- A fixed pin on which the brake arm of a strap reel swings.
- It stands out horizontally from a vertical cart tube, 23.8 mm in diameter. Distances are forward from that tube's centreline.
- The tube has a 9.6 mm hole through both walls for the pin.
- The arm's boss has a 10 mm bore and is 66.5 mm long. It sits directly in front of the tube and needs about 1 mm of end play.
- A push-on ring for an 8 mm shaft keeps the boss on.
- A spring pin, 3 x 16 mm, crosses the pivot horizontally at 15.5 mm and limits the arm's swing.
- Load: 30 N sideways from the strap, as far out as 167 mm.
- Damp loading bays.
- 3,000 a year.

The weakest place is the cross hole for the stop pin. There the strap's pull gives 30 N x 151 mm = 4.5 N·m. A 9.5 mm pin with a 3 mm hole across it has about 39 mm³ of section modulus left, so the stress is about 115 MPa. Plain S235 bright bar is enough, and it welds well. Left bare it would rust in a damp bay, so it is painted with the cart's frame after welding; the boss's 10 mm bore leaves room for the coat.

The pin passes through both walls of the tube, which share the moment, and sticks out 3 mm behind. It can be welded there, leaving the front clear for the boss.

At 79.5 mm the bar steps down to an 8 mm tip, 5 mm long. The step stops the ring, but only when the ring's dished teeth meet its edge, about 0.5 mm after the flat rim has drawn level with it. The boss has 1.1 mm of play with the rim level and about 0.6 mm with the ring driven home, so the ring is pushed on only until its rim is level with the step. The tip's end is chamfered. The pin is turned from bar and then cross-drilled.

The model, in CadQuery:

```python
"""Brake pivot. Its rear end is at z = 0 and z runs forward; the tube's centreline is at z = 14.9."""

import cadquery as cq

TUBE_D = 23.812
EDGE = 0.5  # chamfer on turned ends
PIVOT_D = 9.525
PIVOT_TIP_D = 8
PIVOT_TIP = 5
PIVOT_SHOULDER_AT = 79.5
PIVOT_TAIL = 3
PIN_D = 3
PIN_AT = 15.5
PIVOT_AT = -TUBE_D / 2 - PIVOT_TAIL
PIVOT_LENGTH = PIVOT_SHOULDER_AT - PIVOT_AT

pin = (
    cq.Workplane("XY")
    .circle(PIVOT_D / 2)
    .extrude(PIVOT_LENGTH)
    .faces(">Z")
    .workplane()
    .circle(PIVOT_TIP_D / 2)
    .extrude(PIVOT_TIP)
    .faces(">Z")
    .edges()
    .chamfer(EDGE)
)
pin_hole = (
    cq.Workplane("YZ", origin=(0, 0, PIN_AT - PIVOT_AT))
    .circle(PIN_D / 2)
    .extrude(PIVOT_D, both=True)
)

result = pin.cut(pin_hole)
```
